We need the cover of a screwed gate valve: it closes the body, holds the stem and houses the stem's seal. Heights are from its joint face on the body.

- **Below:** the body has an 80 mm face and an M72 x 1.5 thread, 10.2 mm deep. A 73 x 1.5 O-ring lies in a step 1.15 mm deep.
- **Inside:** the raised gate brings ears to 30.6 mm radius at the face, a round 56 mm disc, 28.3 mm thick, up to 18.5 mm, and a 21 mm boss up to 28 mm.
- **Stem:** 12.9 mm, with a 19 x 3.5 mm collar whose underside is at 36 mm. A ring nut, M24 x 1 and 8 mm high, holds it from below. End play 0.1 to 0.3 mm.
- **Seal:** packing of 17 mm outside diameter, 7 mm high, its top at 52.5 mm. The gland above enters 5 mm. Its nut is M22 x 1, with its lower edge down to 46 mm.

Loads: 30 bar test, 4.7 kN up from the collar. 20,000 a year.

At 20,000 a year dies pay, so this is a hot forging in brass CW617N, parted at the rim and turned from both ends. The hexagon and the boss above it have 3° of draft.

The hollow follows the raised gate: 64.5 mm wide at the mouth, then a 45° cone up to the boss's room. The domed outside runs with it and leaves 4 to 5 mm of wall. At 30 bar the joint carries 13.6 kN over 76 mm, spread round the whole M72 thread.

The ring nut tightens against a shoulder at 36 mm. The collar's room above is 3.7 mm high, so one bored depth sets the end play at 0.2 mm.

The packing's floor is at 45.5 mm, which leaves 5.8 mm of 13 mm bearing under it. The neck ends at 57.5 mm. Its wall is 1.9 mm under the thread roots, where 30 bar gives only about 13 MPa. The hexagon is 37.5 mm across flats.

CAD program (FreeCAD, mm):

```python
"""Bonnet."""

import FreeCAD as App
import Part
from FreeCAD import Vector
from math import cos, radians, sin, tan

BONNET_THREAD = (72, 1.5)
RETAINER_THREAD = (24, 1)
NECK_THREAD = (22, 1)
END_PLAY = 0.2
EDGE = 0.5
LEAD_IN = 0.8
FORGE_DRAFT = 3
COLLAR_D = 80
SEAL_DEPTH = 1.15
SPIGOT_L, SPIGOT_BORE, RELIEF_W = 10, 64.5, 2
SPIGOT_NECK = SEAL_DEPTH + RELIEF_W  # the O-ring's inner wall and the thread's relief
RIM_H, DOME_R, DOME_TOP, DOME_BOW = 3, 17, 26, 150
HEX_FLATS, HEX_TOP, HEX_CORNER, HEX_SLOPE = 37.5, 36, 1.5, 12
BOSS_D, BOSS_TOP, BOSS_BLEND, NECK_FOOT = 29, 39.5, 2.5, 42.5
NECK_TOP = 57.5
HOLLOW_KNEE, HOLLOW_R, CEILING = 5, 14.5, 28
RETAINER_RECESS, RECESS_W = 24.4, 2  # where the retaining nut's thread ends
THRUST_BORE, STEM_BORE, BOX_D, BOX_FLOOR = 19.5, 13, 17, 45.5  # room for the stem's collar, its bearing, and stuffing box
RETAINER_H = 8
THRUST_H = 3.5


def slope(angle):
    return tan(radians(angle))


def relief(thread):
    """Diameter of the groove in which an outside thread ends."""
    return thread[0] - 1.4 * thread[1]


def revolved(wire):
    return Part.Face(wire).revolve(Vector(0, 0, 0), Vector(0, 0, 1), 360)


def lathed(*points):
    """A straight-sided half section in the XZ plane, revolved."""
    return revolved(Part.makePolygon([Vector(x, 0, z) for x, z in points + points[:1]]))


def rounded_hexagon(z, corner):
    """Outline of the hexagon at height z, with its corner radius."""
    radius = (HEX_FLATS - 2 * HEX_CORNER) / cos(radians(30)) / 2
    points = [Vector(radius * cos(radians(60 * i)), radius * sin(radians(60 * i)), z) for i in range(6)]
    return Part.Face(Part.makePolygon(points + points[:1])).makeOffset2D(corner).OuterWire


def corner_arc(before, corner, after, radius):
    """Start, middle and end of the arc that rounds a corner."""
    u = (before - corner).normalize()
    v = (after - corner).normalize()
    half = u.getAngle(v) / 2
    middle = (u + v).normalize() * (radius / sin(half) - radius)
    length = radius / tan(half)
    return corner + u * length, corner + middle, corner + v * length


def bonnet_outside():
    """Rim, dome, hexagon and boss."""
    r, boss = COLLAR_D / 2, BOSS_D / 2
    # The hexagon has its nominal size at the top and widens downwards
    hexagon = Part.makeLoft(
        [
            rounded_hexagon(HEX_TOP / 2, HEX_CORNER + HEX_TOP / 2 * slope(FORGE_DRAFT)),
            rounded_hexagon(HEX_TOP, HEX_CORNER),
        ],
        True,
        True,
    )
    hexagon = hexagon.common(
        lathed((0, 0), (r, 0), (r, HEX_TOP - (r - boss) * slope(HEX_SLOPE)), (boss, HEX_TOP), (0, HEX_TOP))
    ).removeSplitter()
    # Edges between the sloping top and the hexagon's sides
    edges = [
        e for e in hexagon.Edges
        if HEX_TOP - 2 < e.CenterOfMass.z < HEX_TOP - 0.5 and not isinstance(e.Curve, Part.Line)
    ]
    hexagon = hexagon.makeFillet(0.8, edges)

    top, rim = Vector(DOME_R, 0, DOME_TOP), Vector(r, 0, RIM_H)
    chord = rim - top
    bow = DOME_BOW - (DOME_BOW**2 - (chord.Length / 2) ** 2) ** 0.5
    middle = (top + rim) * 0.5 + Vector(-chord.z, 0, chord.x).normalize() * bow
    dome = revolved(
        Part.Wire([
            Part.Arc(top, middle, rim).toShape(),
            Part.makePolygon([rim, Vector(r, 0, 0), Vector(0, 0, 0), Vector(0, 0, DOME_TOP), top]),
        ])
    )
    # Where the hexagon's sides meet the dome
    bonnet = hexagon.fuse(dome).removeSplitter()
    edges = [e for e in bonnet.Edges if DOME_TOP - 6 < e.CenterOfMass.z < DOME_TOP - 1]
    bonnet = bonnet.makeFillet(1, edges)

    foot = boss + (BOSS_TOP - DOME_TOP) * slope(FORGE_DRAFT)
    bonnet = bonnet.fuse(
        lathed((0, DOME_TOP), (foot, DOME_TOP), (boss, BOSS_TOP), (0, BOSS_TOP))
    ).removeSplitter()
    box = App.BoundBox(-1, -1, HEX_TOP - 1, 1, 1, HEX_TOP + 1)
    return bonnet.makeFillet(BOSS_BLEND, [e for e in bonnet.Edges if box.isInside(e.CenterOfMass)])


def bonnet_hollow():
    """The room for the raised wedge."""
    mouth = SPIGOT_BORE / 2
    knee = Vector(mouth, 0, HOLLOW_KNEE)
    shoulder = Vector(HOLLOW_R, 0, HOLLOW_KNEE + mouth - HOLLOW_R)
    corner = Vector(HOLLOW_R - EDGE, 0, CEILING)
    centre = Vector(0, 0, CEILING)
    lower = corner_arc(knee, shoulder, corner, 1.5)
    upper = corner_arc(shoulder, corner, centre, 1.5)
    return revolved(
        Part.Wire([
            Part.makePolygon([upper[2], centre, Vector(0, 0, -SPIGOT_L), Vector(mouth, 0, -SPIGOT_L), knee, lower[0]]),
            Part.Arc(*lower).toShape(),
            Part.LineSegment(lower[2], upper[0]).toShape(),
            Part.Arc(*upper).toShape(),
        ])
    )


def bore(diameter, bottom, height):
    return Part.makeCylinder(diameter / 2, height, Vector(0, 0, bottom))


bonnet = bonnet_outside()

# Spigot and neck
r, d = BONNET_THREAD[0] / 2, relief(BONNET_THREAD)
bonnet = bonnet.fuse(
    lathed((0, 0), (r, 0), (r, -SEAL_DEPTH), (d / 2, -SEAL_DEPTH), (d / 2, -SPIGOT_NECK), (r, -SPIGOT_NECK),
           (r, LEAD_IN - SPIGOT_L), (r - LEAD_IN, -SPIGOT_L), (0, -SPIGOT_L))
).removeSplitter()
r = NECK_THREAD[0] / 2
bonnet = bonnet.fuse(
    lathed((0, BOSS_TOP), (BOSS_D / 2, BOSS_TOP), (r, NECK_FOOT), (r, NECK_TOP - LEAD_IN), (r - LEAD_IN, NECK_TOP), (0, NECK_TOP))
).removeSplitter()
bonnet = bonnet.cut(bonnet_hollow())

# Retaining nut's thread, room for the collar, stem bore and stuffing box
for tool in (
    bore(RETAINER_THREAD[0], CEILING, RETAINER_H),
    bore(THRUST_BORE, CEILING, RETAINER_H + THRUST_H + END_PLAY),
    bore(RETAINER_RECESS, CEILING + RETAINER_H - RECESS_W, RECESS_W),
    bore(STEM_BORE, CEILING, NECK_TOP - CEILING),
    bore(BOX_D, BOX_FLOOR, NECK_TOP - BOX_FLOOR),
):
    bonnet = bonnet.cut(tool)

result = bonnet.removeSplitter()
Part.show(result)
```
